A fitter must read three fuses and test their voltage without opening the switch. This part closes the front of the cover over them. Sizes are in mm from the middle of the cover's recess and from the ledge that the part rests on.

- Recess in the cover: 166.6 wide and 108.6 high, with its corners cut off from 64.1 across, 54.3 up to 83.3 across, 41.2 up, and all corners rounded by 8.3.
- Four catch edges, 13 below the ledge, at 83 to each side and 18 above and below the middle, behind openings 12.6 wide.
- Fuse labels at 0 and 65 to each side.
- Test points: live lugs 20 wide and 2.5 thick on the same three lines, 10 below the ledge, centred 31.3 above and 33.3 below the middle. From fuse to fuse, the lower lug sits up to 2.5 higher or lower.
- Test probes are up to 2.5 thick; fingers must stay out.
- Fitted by a push, without tools or screws.
- 20,000 a year; flame-retardant.

Reading the fuses calls for a clear material, and push fitting for one that bends without cracking. Polycarbonate V0, injection moulded in a polished tool, does both.

The pane is 2.5 mm thick with a 2 mm rim that rests on the ledge. Its outline is 0.3 mm smaller than the recess all round. Three shallow fields, 37 x 16 mm, mark the places over the labels.

Three 3 mm holes above the middle and three upright slots below it, 3 mm wide and 8 mm high, lead a probe toward the lugs and keep fingers out. Each runs through a guide that reaches down to ledge level, 7 mm across for the holes and 7 x 12 mm for the slots, and a dish in the front helps the tip find it. The holes lie 32 mm above the middle and stand over their lugs. The slots are centred 33.3 mm below the middle and reach from 29.3 to 37.3 mm, as a lower lug can lie anywhere from 29.5 to 37 mm below. A round hole 32 mm below the middle would end at 33.5 mm. A lug that sits 2.5 mm lower starts at 34.5 mm, so the probe would miss it by 1 mm and a live fuse would read as dead. A probe can slip past the lug in so long a slot, so the fitter must see through the pane that the tip rests on the lug before taking a fuse for dead; the probe's contact through the slots needs a test.

Four snap arms, 2 mm thick and 13.3 mm long, carry 1.1 mm barbs. Snapping in strains them by at most 1.5 × 1.1 × 2 / 13.3² = 1.9 %.

The model, in CadQuery:

```python
"""Window. x runs across and y up from the recess's middle; z runs to the front, with the ledge at z = 110."""

from math import radians, tan
import cadquery as cq

DRAFT = 0.5
WALL = 2.5
PLAY = 0.3
SLOPE = tan(radians(DRAFT))
PITCH = 65
POLES, ENDS = (-PITCH, 0, PITCH), (-1, 1)
HOOK_T = 2
HOOK_W = 12
BARB = 1.5
HOOK_TIP = 3
COVER_DRAFT = 1
SEAT_Z = 110
WINDOW_PLAN, WINDOW_R, WINDOW_TOP = [(64, -54), (83, -41), (83, 41), (64, 54)], 8, 118
WINDOW_HOOK_Y, WINDOW_CATCH_Z, WINDOW_BARB = 18, 97, 1.1
LENS, PROBE_Y, PROBE_D, PROBE_DISH, PROBE_GUIDE, RELIEF = (37, 16), 32, 3, 14, 7, 0.8
PROBE_SLOT_Y, PROBE_SLOT_RUN = 33.3, 5  # the lower lugs sit up to 2.5 higher or lower


def both_sides(points):
    return [*points, *[(-x, y) for x, y in reversed(points)]]


def outline(points, radius, grow=0):
    """A polygon with rounded corners, made larger all round by grow."""
    wire = cq.Wire.makePolygon([cq.Vector(x, y, 0) for x, y in points], close=True)
    if grow:
        wire = wire.offset2D(grow, "intersection")[0]
    return cq.Sketch().face(wire).vertices().fillet(radius + grow)


def post(x, y, d, z):
    """A round post from z[0], where it has its size, to z[1], narrowing by the draft."""
    length = abs(z[1] - z[0])
    return cq.Solid.makeCone(d / 2, d / 2 - length * SLOPE, length,
                             cq.Vector(x, y, z[0]), cq.Vector(0, 0, z[1] - z[0]))


def slot_post(x, y, d, z):
    """Like a post, but stretched along y by the run of the probe's slot."""
    loss = 2 * abs(z[1] - z[0]) * SLOPE
    return (
        cq.Workplane("XY", origin=(x, y, z[0]))
        .slot2D(d + PROBE_SLOT_RUN, d, 90)
        .workplane(offset=z[1] - z[0])
        .slot2D(d + PROBE_SLOT_RUN - loss, d - loss, 90)
        .loft(ruled=True)
        .val()
    )


def hook(length, barb=BARB, ramp=0):
    """A snap arm along z, whose barb points to +x and catches at its length."""
    crest = length + ramp
    tip = crest + HOOK_TIP
    sides = cq.Workplane("XY").rect(4 * HOOK_T, HOOK_W).extrude(tip, taper=DRAFT)
    return (
        cq.Workplane("XZ")
        .polyline([(-HOOK_T, 0), (0, 0), (length * SLOPE, length), (barb, crest), (barb - 0.1, crest + 0.5),
                   (0, tip), (2 * tip * SLOPE - HOOK_T, tip)])
        .close()
        .extrude(HOOK_W, both=True)
        .intersect(sides)
    )


under = WINDOW_TOP - WALL
seat = cq.Workplane("XY", origin=(0, 0, SEAT_Z))
top = cq.Workplane("XY", origin=(0, 0, WINDOW_TOP))

cavity = (
    seat.placeSketch(outline(both_sides(WINDOW_PLAN), WINDOW_R, -HOOK_T))
    .extrude(under - SEAT_Z, taper=COVER_DRAFT)
)
window = (
    cq.Workplane("XY", origin=(0, 0, SEAT_Z))
    .placeSketch(outline(both_sides(WINDOW_PLAN), WINDOW_R))
    .extrude(WINDOW_TOP - SEAT_Z, taper=COVER_DRAFT)
    .faces(">Z").edges().fillet(2)
    .cut(cavity)
)

lenses = top.pushPoints([(x, 0) for x in POLES]).slot2D(*LENS, 90).extrude(-RELIEF)
window = window.cut(lenses)

dish = (
    cq.Workplane("XY", origin=(0, 0, WINDOW_TOP))
    .moveTo(-PROBE_DISH / 2, -PROBE_DISH / 2)
    .lineTo(PROBE_DISH / 2, -PROBE_DISH / 2)
    .lineTo(PROBE_DISH / 2, 0)
    .threePointArc((0, PROBE_DISH / 2), (-PROBE_DISH / 2, 0))
    .close()
    .extrude(-RELIEF)
)
for x in POLES:  # a guided hole for a voltage probe toward each upper lug, and a guided slot toward each lower one
    for y, shape in ((PROBE_Y, post), (-PROBE_SLOT_Y, slot_post)):
        window = (
            window.cut(dish.translate((x, y, 0)))
            .union(cq.Workplane(obj=shape(x, y, PROBE_GUIDE, (under, SEAT_Z))))
            .cut(cq.Workplane(obj=shape(x, y, PROBE_D, (SEAT_Z, WINDOW_TOP))))
        )

arm = hook(SEAT_Z - (WINDOW_CATCH_Z - PLAY), WINDOW_BARB).val()
for end in ENDS:
    for side in ENDS:
        place = cq.Plane(origin=(side * WINDOW_PLAN[1][0], end * WINDOW_HOOK_Y, SEAT_Z),
                         xDir=(side, 0, 0), normal=(0, 0, -1))
        window = window.union(cq.Workplane(obj=arm.moved(cq.Location(place))))

result = window
```
